Right-angle drive in a small toy: a vertical pinion turns a horizontal 2 mm axle through this gear, at half its speed. x runs along the axle from the pinion's axis, heights are from the axle's centre.
- Pinion: 9 teeth, module 0.7, 20°, shifted outward by 0.3 module, from 3.5 to 8 mm high. Its tips are 8 mm across.
- A fixed hub begins at 8.2 mm, directly above the pinion.
- The axle's bearing wall has its inner face at x = -6.4 mm. It may serve as a thrust face.
- The axle is knurled under the gear.
- Load: the stalled motor puts 53 mN m on the pinion for half a second. Greased, indoors.
- The floor is 11 mm below the axle. A cover lies between, with a round pocket for the gear, 8.1 mm in radius about the axle.
- 100,000 a year.

The 2:1 step needs 18 teeth, standing on the face of a disc. The pinion pushes on them with 53 / 3.15 = 17 N at stall. A tooth is 1.2 mm long, 1.5 mm high and 1.66 mm thick at its thinnest root, so one tooth loaded at its tip sees 17 × 1.5 / 0.55 = 46 MPa. Acetal stands that for a moment; its yield is around 60.

The disc is 15.2 mm across, which keeps it 0.5 mm clear of the cover's pocket and 3.4 mm off the floor, and 1.5 mm thick behind the teeth.

Tooth pressure pushes the gear away from the pinion. Its hub therefore ends 0.1 mm from the bearing wall, which takes the thrust and keeps the mesh deep. On the other side the hub runs on under the pinion. At 4.6 mm across it clears the pinion's end by 1.2 mm, and its full length of 4.6 mm holds the gear square. The 1.92 mm bore is pressed on the knurl. Face teeth come out of a plain mould along the axle.

CAD program (FreeCAD, mm):

```python
"""Axle crown. z runs along the axle, as the brief's x does; z = 0 is the foot of the teeth, at x = -4.2."""

import FreeCAD as App
import Part
from FreeCAD import Vector
from math import acos, cos, pi, radians, tan

UP, DOWN = Vector(0, 0, 1), Vector(0, 0, -1)
CORE_DRAFT = 0.6
THIN = 1.5  # the wall of small pieces
PLAY = 0.1
BEARING_X = 7.4
BEARING_T = 2
PRESS_D = 1.92
MODULE, AXLE_MODULE, PRESSURE, BACKLASH, SHIFT = 0.5, 0.7, 20, 0.05, 0.3  # the last stage bears the stalled motor
PINION_TEETH = 10
SPINDLE_TEETH = 9
AXLE_TEETH = 18
AXLE_CROWN_R = 7.6
CROWN_TOOTH = 2.15  # modules high: the contact ratio stays over 1.1 when a crown has backed off by all its play
DISC_T = 1.2
GEAR_HUB_D = 4.2


def rod(d, start, way, length, draft=0):
    """A round bar, d across at its start, that widens by the draft."""
    if draft:
        return Part.makeCone(d / 2, d / 2 + length * tan(radians(draft)), length, start, way)
    return Part.makeCylinder(d / 2, length, start, way)


def pilot(d, mouth, way, depth, draft=CORE_DRAFT):
    """A cored hole with a lead-in. Seats for shafts go without draft."""
    return rod(d, mouth, way, depth, -draft).fuse(rod(d + 0.7, mouth, way, 0.7, -35)).removeSplitter()


def half_tooth(teeth, r, module):
    """Half the angle that a spur tooth takes at radius r. Pinions are shifted out, wheels in."""
    shift, pressure = SHIFT if teeth <= PINION_TEETH else -SHIFT, radians(PRESSURE)
    roll = acos(min(module * teeth / 2 * cos(pressure) / r, 1))
    return (pi / 2 + 2 * shift * tan(pressure) - BACKLASH / module) / teeth + tan(pressure) - pressure - tan(roll) + roll


def crown_reach(pinion, module=MODULE):
    """From the pinion's axis to the foot of the crown's teeth."""
    return module * (pinion / 2 + SHIFT + 1.2)


def crown_wheel(teeth, pinion, radius, module=MODULE, disc=DISC_T):
    """A disc under z = 0 with face teeth on it; at each radius a tooth is the rack that suits the pinion there."""
    inner, height = module * teeth / 2, CROWN_TOOTH * module
    sections = []
    for r in (inner, radius - PLAY):
        pitch = r * pinion / teeth
        slope = tan(acos(module * pinion / 2 * cos(radians(PRESSURE)) / pitch))
        middle = pi * r / teeth - pitch * half_tooth(pinion, pitch, module) - BACKLASH
        foot, top = (middle + (crown_reach(pinion, module) - z - pitch) * slope for z in (0, height))
        foot, top = min(foot, 0.85 * pi * r / teeth), max(top, 0.1)
        points = [Vector(r, -foot, 0), Vector(r, foot, 0), Vector(r, top, height), Vector(r, -top, height)]
        sections.append(Part.makePolygon(points + points[:1]))
    tooth = Part.makeLoft(sections, True, True)
    wheel = Part.makeCylinder(radius, disc, Vector(0, 0, -disc))
    return wheel.multiFuse([tooth.rotated(Vector(0, 0, 0), UP, 360 * i / teeth) for i in range(teeth)]).removeSplitter()


def bore(d, z0, z1):
    """A through hole with a lead-in at its lower end."""
    return pilot(d, Vector(0, 0, z0), UP, z1 - z0, 0)


AXLE_CROWN_X = -crown_reach(SPINDLE_TEETH, AXLE_MODULE)
AXLE_CROWN_HUB = BEARING_X - BEARING_T / 2 - PLAY + AXLE_CROWN_X  # the teeth's thrust holds it against the bearing wall

gear = crown_wheel(AXLE_TEETH, SPINDLE_TEETH, AXLE_CROWN_R, AXLE_MODULE, THIN)
gear = gear.multiFuse([
    rod(GEAR_HUB_D + 0.4, Vector(0, 0, 0), DOWN, AXLE_CROWN_HUB, -CORE_DRAFT),
    rod(GEAR_HUB_D + 0.4, Vector(0, 0, 0), UP, 2.5, -CORE_DRAFT),
]).removeSplitter()
gear = gear.cut(bore(PRESS_D, -AXLE_CROWN_HUB, 2.5))

result = gear
Part.show(result)
```
